The push rod of an electric cylinder with 450 mm stroke; 240 a year. z = 0 is its foot, in the piston.

The piston offers an M30 × 1.5 thread from z = 4 to 20 and a 31.56 mm seat from there to z = 40. The rod slides through a 31.63 mm bronze bush and a wiper for 31.5 mm. The ball screw stands inside it, with a 21.9 mm plastic guide on its tip that runs along the bore.

At z = 533 the shoulder of a rod-end fitting rests on the rod. The fitting has an M27 × 1.5 thread 24.5 long; below it hang a bearing 24 mm across and 5.75 long, then a nut 18.5 mm across its corners.

Push and pull reach 5.9 kN, with the cylinder up to 1,296 mm between its pins. Dry hall with some dust.

The screw needs a bore all the way, so the rod starts as drawn C45 tube with a 22.23 mm bore. That gives the tip guide 0.33 mm of play without boring 533 mm of steel.

The outside is ground to 31.5 mm, hard chromed and polished, for the bush and wiper. The foot has 21 mm of M30 × 1.5, a relief groove, and then the full diameter, which centres in the piston's seat.

The head is tapped M27 × 1.5, 26.5 mm deep, and cored to 25.5 mm down to 32.25 mm, which makes room for the hanging bearing. The nut fits in the tube's own bore.

The tapped head is the weakest section: 207 mm² carries 5,880 N at 28 MPa. Buckling is far off. A tube of this section 1,296 mm long, pinned at both ends, holds about 45 kN.

The model, in CadQuery:

```python
"""Rod."""

import cadquery as cq

LEAD_IN = 0.5
LEG_L = 846  # pin to pin, retracted
STROKE = 450  # what the barrel has room for
CLEVIS_BACK = 36
CASE_Z = 50
CASE_H = 54
PLATE_Z, PLATE_T = CASE_Z + CASE_H, 12
REAR_Z = PLATE_Z + PLATE_T
REAR_H = 29
REAR_SPIGOT = 12
BARREL_Z = REAR_Z + REAR_H
BARREL_L = 631
FRONT_Z = BARREL_Z + BARREL_L
FRONT_SPIGOT = 10
BUMPER_T = 8
FINE = 1.5
NUT_Z = BARREL_Z + REAR_SPIGOT + BUMPER_T
NUT_FLANGE_T = 10
PISTON_Z = NUT_Z + NUT_FLANGE_T
PISTON_L = FRONT_Z - FRONT_SPIGOT - BUMPER_T - STROKE - PISTON_Z
PISTON_SOCKET = 40
ROD_D, ROD_BORE = 31.5, 22.23
ROD_Z = PISTON_Z + PISTON_L - PISTON_SOCKET
ROD_THREAD, ROD_THREAD_L = 30, 21
NECK = 9  # from the rod to the clevis
ROD_TOP = LEG_L - CLEVIS_BACK - NECK
ROD_L = ROD_TOP - ROD_Z
END_THREAD = 27
END_L = 24.5
CAGE_T = 2
THIN_WASHER = 1
THICK_WASHER = 2.75
AXIAL_T = THIN_WASHER + CAGE_T + THICK_WASHER


def half_section(*points):
    """The half section of a round piece, from (diameter, z) corners."""
    return cq.Workplane("XZ").polyline([(d / 2, z) for d, z in points]).close()


def groove(d, z, width, reach=8):
    """The half section of a groove that goes down to diameter d (up to it, with a negative reach)."""
    return half_section((d, z), (d + reach, z), (d + reach, z + width), (d, z + width))


ROD_FOOT = [(ROD_THREAD - 2, 0), (ROD_THREAD, 1), (ROD_THREAD, ROD_THREAD_L + 3), (ROD_D - 1, ROD_THREAD_L + 3), (ROD_D, ROD_THREAD_L + 3.5)]
ROD_HEAD = [(ROD_D, ROD_L - LEAD_IN), (ROD_D - 1, ROD_L)]
ROD_RELIEF = (ROD_THREAD - 2.2, ROD_THREAD_L, 3)
ROD_TAP_L, ROD_CORE_L = END_L + 2, END_L + AXIAL_T + 2

result = (
    half_section(*ROD_FOOT, *ROD_HEAD, (ROD_BORE, ROD_L), (ROD_BORE, 0))
    .revolve(360, (0, 0, 0), (0, 1, 0))
    .cut(groove(*ROD_RELIEF).revolve(360, (0, 0, 0), (0, 1, 0)))
    # M27x1.5 for the rod end
    .faces(">Z").workplane(origin=(0, 0, ROD_L)).hole(END_THREAD - FINE, ROD_CORE_L)
    .faces(">Z").workplane(origin=(0, 0, ROD_L)).hole(END_THREAD, ROD_TAP_L)
)
```
